Where two lengths of a 100 A busbar riser meet, a sleeve bridges the gap. Design its front half. Datum: the joint's middle and the casings' centre plane.

- Casings: 146 × 54 mm, front corners 2.6 mm radius. Their rubber fins seal in gaps of 1.9 to 3.2 mm, 66 to 82 mm above and below the middle.
- Steel end pieces: bare front faces 26.4 mm forward, for clamping and earthing. Outside the bolts they reach within 26 mm of the middle.
- Four M6 bolts: 52 mm to either side, 55 mm up and down, 6 kN each through 14 mm spacers. The lower pair stops a 300 N push.
- Back half: 180 mm high; laps outside both sides, from 4.5 mm forward to 5 mm behind, and is seam-welded there.
- Clamp plates: pegs 3 × 0.35 mm in both sides, 9 mm forward, 45 mm up and down.

Indoors, IP55. 12,000 a year.

The wall must stand off the casings for the seals, yet touch the steel end pieces at the bolts. I set it 2.5 mm off, inside the fins' range, with 5.1 mm inside corners that keep this gap round the bends.

At each bolt a pad is pressed in by 29.5 − 26.4 = 3.1 mm to meet the end piece. Each pad is 21.6 × 40 mm and runs from the bolt toward the corner and the middle, so it also bears on the steel outside the bolt. With its 45° flanks it ends 65.6 mm from the middle, so the fins run on plain wall.

The part is 0.8 mm galvanised steel, stamped in a progressive die. It is painted only once the back half is welded on, as paint in the laps would stop the welding current; the pads' contact faces are masked for earthing. If the lower holes alone stop the push, each sees 150 / (6 × 0.8) = 31 MPa.

The sides end plain, 5 mm behind the centre plane, for the back half to lap. Pits 3.4 mm across leave the pegs 0.2 mm all round.

CAD program (CadQuery, mm):

```python
"""Sleeve front."""

import cadquery as cq

WIDTH, DEPTH = 146, 54
SLEEVE_H = 180
SIDES = (-1, 1)
PLAY = 0.2
EMBOSS_ANGLE = 45  # flanks of dimples and ribs in sheet
CASING_T, CASING_R = 0.6, 2  # gauge and inside radius
FACE_Y = DEPTH / 2
LAP = 10
BOLT_X, BOLT_BACK = 52, 55  # from the joint's middle
BOLT_HOLE = 6.6
SEAL_GAP = 2.5  # from casing to sleeve; the fins seal in any gap from 1.9 to 3.2
SLEEVE_T = 0.8
SLEEVE_R = CASING_R + CASING_T + SEAL_GAP
SLEEVE_X, SLEEVE_Y = WIDTH / 2 + SEAL_GAP + SLEEVE_T, FACE_Y + SEAL_GAP + SLEEVE_T  # outside
DIMPLE_D, DIMPLE_H = 15, SEAL_GAP + CASING_T  # seat round each bolt, and how deep the pads are pressed in
PAD_X, PAD_W, PAD_L, PAD_R = 54, 21.6, 40, 4  # bare pads under the clamp plates, which reach from each bolt toward the sleeve's corner and middle
PAD_BACK = BOLT_BACK + (DIMPLE_D - PAD_L) / 2
PLATE_BACK = 45
PEG_Y, PEG_D, PEG_H = -9, 3, 0.35  # half-sheared pegs that clip the ears to the sleeve


def pads(level):
    """Pads for the bolts and the tongues of both lengths, raised inward from so far toward the front."""
    outline = (
        cq.Sketch()
        .rarray(2 * PAD_BACK, 2 * PAD_X, 2, 2)
        .rect(PAD_L + 2 * DIMPLE_H, PAD_W + 2 * DIMPLE_H)
        .reset()
        .vertices()
        .fillet(PAD_R + DIMPLE_H)
    )
    return (
        cq.Workplane("ZX", origin=(0, -level, 0))
        .placeSketch(outline)
        .extrude(DIMPLE_H, taper=EMBOSS_ANGLE)
    )


def pegs(side, level):
    """Half-sheared pegs, raised inward from so far toward one side."""
    return (
        cq.Workplane("YZ", origin=(side * level, 0, 0))
        .pushPoints([(PEG_Y, end * PLATE_BACK) for end in SIDES])
        .circle(PEG_D / 2 + PLAY)
        .extrude(-side * PEG_H)
    )


sleeve = (
    cq.Workplane("XY", origin=(0, -SLEEVE_Y, 0))
    .box(2 * SLEEVE_X, SLEEVE_Y + LAP / 2, SLEEVE_H, centered=(True, False, True))
    .edges("|Z and <Y")
    .fillet(SLEEVE_R + SLEEVE_T)
    .faces("|Z or >Y")
    .shell(-SLEEVE_T)
)
sleeve = sleeve.union(pads(SLEEVE_Y - SLEEVE_T)).cut(pads(SLEEVE_Y))

bolt_holes = (
    cq.Workplane("XZ")
    .rarray(2 * BOLT_X, 2 * BOLT_BACK, 2, 2)
    .circle(BOLT_HOLE / 2)
    .extrude(DEPTH)
)
sleeve = sleeve.cut(bolt_holes)

for s in SIDES:  # half-sheared pits for the clamp plates' pegs
    sleeve = sleeve.union(pegs(s, SLEEVE_X - SLEEVE_T)).cut(pegs(s, SLEEVE_X))

result = sleeve
```
